Main side plate of a rear suspension arm with a wheel drive bolted through it.

- Datum: the wheel's axis, x ahead, y up.
- A reducer bolts to one face (68 mm spigot, 3 mm long). A bearing carrier bolts to the other (same spigot, 4 mm long, 96 mm flange). They share four M6 screws on an 80 mm circle.
- A 25 mm pivot tube is welded in at (194, −40). The damper's M10 bolt passes at (5, 62).
- A 30 mm square tube at (83, −14) is welded on and ties it to a second plate.
- Wheel shock 1.8 kN; peak drive torque 125 Nm.
- Left and right arms are both needed, 120 plates a year in all.
- Outdoors, in mud.

All the features are holes in one plane, so this is a flat laser-cut plate in weldable S355. The outline is a belt round three circles: 56 mm radius at the wheel, 22 mm at the pivot and 15 mm at the damper bolt. The large one leaves 8 mm of plate outside the carrier's flange.

The thickness is 8 mm. The two spigots meet inside the bore and take up 3 + 4 = 7 mm, so a 6 mm plate would hold the flanges off their faces. The laser leaves the 68 mm bore for milling, since it centres both reducer and axle. Both its edges are chamfered, so one plate serves either side of the rover.

At peak torque each screw's share is 125 / (4 × 0.04) = 780 N, which friction between the clamped faces should carry. A 56 × 26 mm slot between tie and pivot takes out about 80 g.

The model, in OpenSCAD:

```openscad
// Outer arm plate.

$fn = 180;

WHEEL_R = 180;
REAR_X = -388;
LEAD_IN = 0.5;  // chamfer at the mouth of a seat
SILL_Z = 140;
THICK_PLATE = 8;
PIVOT_D = 25;
REAR_EYE = [-383, 242];
ARM_PIVOT = [-194, SILL_Z];
REDUCER_PILOT = 68;
REDUCER_PCD = 80;
CLEAR_6 = 6.6;
CLEAR_10 = 10.5;
eps = 0.01;

function from_axle(point) = [point[0] - REAR_X, point[1] - WHEEL_R];

// The outline of a belt round circles [x, y, radius].
module link(circles) {
    hull()
        for (c = circles)
            translate([c[0], c[1]]) circle(r = c[2]);
}

module slot_overall(length, width) {
    hull()
        for (side = [-1, 1])
            translate([side * (length - width) / 2, 0]) circle(d = width);
}

// A 45 degree chamfer at the mouth of a hole that goes down from z = 0.
module lead_in(diameter, size = LEAD_IN) {
    translate([0, 0, -size - 1])
        cylinder(h = size + 1 + eps, r1 = diameter / 2 - 1, r2 = diameter / 2 + size + eps);
}

// Origin on the wheel's axis, x ahead, y up.
module trailing_plate(opening) {
    pivot = from_axle(ARM_PIVOT);
    eye = from_axle(REAR_EYE);
    linear_extrude(THICK_PLATE)
        difference() {
            link([[0, 0, 56], [pivot[0], pivot[1], 22], [eye[0], eye[1], 15]]);
            circle(d = opening);
            translate(pivot) circle(d = PIVOT_D + 0.3);
            translate(eye) circle(d = CLEAR_10);
            translate([138, -21]) rotate(-17) slot_overall(56, 26);
        }
}

difference() {
    trailing_plate(REDUCER_PILOT);
    for (k = [0:3])
        rotate(45 + k * 90)
            translate([REDUCER_PCD / 2, 0, -eps])
                cylinder(h = THICK_PLATE + 2 * eps, d = CLEAR_6);
    translate([0, 0, THICK_PLATE]) lead_in(REDUCER_PILOT);
    mirror([0, 0, 1]) lead_in(REDUCER_PILOT);
}
```
